- Lets the owner of a racing drone snap on a T-shaped receiver antenna at the tail, without tools.
- The antenna's bar is 4.5 mm thick and lies crosswise behind the floor plate; its stem runs forward from the middle.
- Datum: midway between two 5 mm posts, 12.5 mm to each side, on top of the floor plate. The plate is 3 mm thick and ends 6 mm aft of the datum; in the middle a notch, about 12 mm wide at its bottom, cuts it back to 2.5 mm aft, so that the stem can pass up through it.
- A block above stands on this part by two legs, 1.6 mm thick, centred 9 mm to each side. They come down to 3.5 mm above the plate and run from 5 mm ahead of the datum to 1 mm behind it.
- The only loads are the snap and the light push of those legs.
- 150 a year; it must weigh next to nothing.

A snap needs a little spring, and 150 a year doesn't pay for a mould, so this is a PETG print, made on its back with the groove up.

The groove is 4.4 mm across for the 4.5 mm bar, so the bar sits under slight pressure. It opens downward through a 4.1 mm mouth, and the lips spread 0.4 mm as the bar goes in. Between 1.3 and 2.1 mm of plastic surrounds it. The groove lies 10.5 mm aft of the posts, so its front lip hangs just behind the plate's edge with 0.3 mm to spare.

Two rings with 5.2 mm bores slide over the posts. They are 3.5 mm high and 8.6 mm across, which puts their upper faces under the legs. The legs hold the clip down, so it needs no screw.

The middle is cut away to save weight, and a 6.2 mm wide gap lets the stem run forward.

CAD program (CadQuery, mm):

```python
"""Tail clip. The frame's holder for a T antenna, empty in this build. The origin is on the floor plate, between the rear posts."""

import cadquery as cq

TAIL_POST_X, TAIL_POST_Y = 12.5, 83.5
SLEEVE_D = 5.2
CLIP_HALF, CLIP_T, CLIP_GROOVE_Y, CLIP_GROOVE_D = 13.5, 3.5, 94, 4.4  # grips the 4.5 mm bar of a T antenna, through a mouth of 4.1

TAIL_POSTS = [(TAIL_POST_X, TAIL_POST_Y), (-TAIL_POST_X, TAIL_POST_Y)]

groove = CLIP_GROOVE_Y - TAIL_POST_Y
section = [(0, 0), (0, CLIP_T), (groove + 1.5, CLIP_T), (groove + 4.2, 0.8), (groove + 4.2, -0.6), (groove + 3.4, -1.6), (6.3, -1.6), (6.3, 0)]
clip = (
    cq.Workplane("YZ")
    .polyline(section)
    .close()
    .extrude(CLIP_HALF, both=True)
    .edges("|X")
    .edges(cq.selectors.BoxSelector((-1, groove, 0), (1, groove + 5, CLIP_T + 1)))
    .fillet(2)
)

posts = cq.Workplane("XY").pushPoints([(x, 0) for x, _ in TAIL_POSTS])
clip = clip.union(posts.circle(4.3).extrude(CLIP_T))
clip = clip.cut(posts.circle(SLEEVE_D / 2).extrude(CLIP_T))

bar = cq.Workplane("YZ").center(groove, -0.8).circle(CLIP_GROOVE_D / 2).extrude(CLIP_HALF, both=True)
clip = clip.cut(bar)

window = cq.Workplane("XY").box(16.2, 13.6, 2 * CLIP_T).edges("|Z").fillet(4)
stem = cq.Workplane("XY").box(6.2, 7, 2 * CLIP_T).edges("|Z").fillet(1.5).translate((0, 6, 0))  # way for the antenna's stem
clip = clip.cut(window).cut(stem)

result = clip
```
